The front bearing of a servo motor, 80 mm outside, must be held in its bracket against 980 N along the shaft. Take the bearing's rear face as datum. Its outer ring offers a flat face from 70 to 78.4 mm diameter; the bracket's hub ends 0.2 mm in front of the datum. Three M4 screws come through the bracket from the far side, on a 94 mm circle at 120°, one straight up, and their tips end 4 mm behind the datum. A rotor 104 mm across spins 5 mm behind it, and fixed coil supports begin at 112.6 mm diameter. The part is slipped on the shaft before the bearing and cannot be reached afterwards. The maker needs 10,000 a year.

Since nobody can hold a nut behind the bearing, the part carries its own threads. It is a flat ring of S235 steel, blanked, then drilled and tapped in a jig, and zinc-plated.

The 71 mm bore leaves 3.7 mm of contact on the outer ring's face and touches nothing that turns. The outside is 107 mm, which leaves 4.5 mm of metal beyond the M4 holes and 2.8 mm to the coil supports.

Thickness is 4 mm. That gives one diameter of thread in steel, matches the screws' tips, and leaves 1 mm to the spinning rotor. A 5 mm plate would touch it.

The ring meets the bearing 0.2 mm before the hub, so tightening always clamps the bearing. The thrust adds 980 / 3 = 327 N to each screw. How far the plate bends between the screws is to be tested.

CAD program (CadQuery, mm):

```python
"""Bearing keeper."""

import math
import cadquery as cq

KEEPER_OD = 107
KEEPER_ID = 71
KEEPER_T = 4
KEEPER_PCD = 94
KEEPER_SCREWS, KEEPER_START = 3, 90


def polar(radius, degrees):
    return radius * math.cos(math.radians(degrees)), radius * math.sin(math.radians(degrees))


def circle_of(diameter, count, start):
    return [polar(diameter / 2, start + 360 * k / count) for k in range(count)]


KEEPER_HOLES = circle_of(KEEPER_PCD, KEEPER_SCREWS, KEEPER_START)

keeper = (
    cq.Workplane("XY")
    .circle(KEEPER_OD / 2)
    .circle(KEEPER_ID / 2)
    .pushPoints(KEEPER_HOLES)
    .circle(2)  # M4
    .extrude(KEEPER_T)
)

result = keeper
```
